- Throttles hot R508B gas between a solenoid valve and the feed of a chiller's evaporator, which lies near -88 °C. The gas offsets surplus cooling. The right flow will be found on the first machine, so the resistance must be easy to trim.
- Datum: the seat in the valve's outlet. It opens forward and takes 2.4 mm tube, 6 mm deep. Right is as seen from the chiller's front, looking back: +y in the program, with x forward and z up.
- The feed line's cap is 109 mm behind, 250 mm right and 150 mm up. Its 2.5 mm hole points forward and 48° down.
- A 25.4 mm square frame leg stands in front of the outlet, 17 mm from the datum and centred on it. It ends 176 mm up.
- An insulated box lies between the two ends. Its front face is 24 mm behind the datum; it spans 52 to 209 mm right and reaches 485 mm up.
- Up to 23 bar. 150 a year.

A long, narrow tube is the simplest throttle for this gas: nothing moves, and cutting a piece off trims it. I start with 1.6 mm bore and about 1.2 m, an estimate to be corrected on the first machine.

The ends are only about 0.3 m apart, so the route has to use up length. The tube passes the frame leg, turns back above its top, climbs the insulated box's front to 452 mm above the valve, and comes down beside the box's front right corner to the feed cap. The climb and descent add some 0.45 m without a separate coil.

The first bends have a radius of only 6 mm. The leg is 17 mm from the valve's seat, and the tube has to turn aside before it; 3.6 mm remain.

Soft copper, 2.4 x 0.4 mm, can be eased into both sockets by hand after the large parts are in, and brazes readily. At 23 bar its wall carries 2.3 x 2.0 / 0.8 = 6 MPa.

CAD program (FreeCAD, mm):

```python
"""Bypass capillary."""

import math
import FreeCAD as App
import Part
from FreeCAD import Vector

PX = Vector(1, 0, 0)
TUBE = 25.4
PAD_T = 2
CASTER_T = 8
BASE_Z = PAD_T + CASTER_T
FLOOR_Z = BASE_Z + TUBE
LEG = Vector(-74, -52, FLOOR_Z)
GAS_VALVE = Vector(-123, LEG.y, 290)
VALVE_SEAT = 19
METERING_TUBE = (2.4, 0.4, 6)
FEED_END = Vector(-213, 198, 440)
FEED_WAY = App.Rotation(Vector(0, 1, 0), 48).multVec(PX)
BYPASS_CAPILLARY = [tuple(GAS_VALVE + PX * VALVE_SEAT), (-91.5, GAS_VALVE.y, GAS_VALVE.z), (-91.5, -34, GAS_VALVE.z), (-62, -34, GAS_VALVE.z), (-62, -34, 345), (-44, -56, 385, 20),
                    (-43, -68, 480), (-120, -68, 486, 15), (-125, 30, 520, 20), (-125, 30, 742, 20), (-122, 163, 742, 15), (-110, 166, 668, 60), (-101, 181, 500, 60),
                    (-109, 186, 426, 40), (-152, 194, 402, 35), (*(FEED_END + FEED_WAY * 32), 25), tuple(FEED_END)]


def centre_line(points, radius):
    """Straights and tangent arcs through the corners."""
    corners, edges = [Vector(*p[:3]) for p in points], []
    last = corners[0]
    for before, corner, after, given in zip(corners, corners[1:], corners[2:], points[1:]):
        r = (*given, radius)[3]
        back, on = (before - corner).normalize(), (after - corner).normalize()
        half = back.getAngle(on) / 2
        start, end = corner + back * (r / math.tan(half)), corner + on * (r / math.tan(half))
        middle = corner + (back + on).normalize() * (r / math.sin(half) - r)
        edges += [Part.makeLine(last, start), Part.Arc(start, middle, end).toShape()]
        last = end
    return [*edges, Part.makeLine(last, corners[-1])]


def swept(edges, d):
    """A round rod along the edges."""
    first = edges[0]
    start = first.valueAt(first.FirstParameter)
    way = first.tangentAt(first.FirstParameter)
    section = Part.Wire([Part.makeCircle(d / 2, start, way)])
    return Part.Wire(edges).makePipeShell([section], True, False)


def from_start(points):
    """The same line with its first point at the origin."""
    start = Vector(*points[0][:3])
    return [(*(Vector(*p[:3]) - start), *p[3:]) for p in points]


points = BYPASS_CAPILLARY
stock = METERING_TUBE

d, wall, radius = stock
edges = centre_line(from_start(points), radius)
tube = swept(edges, d).cut(swept(edges, d - 2 * wall))

result = tube
Part.show(result)
```
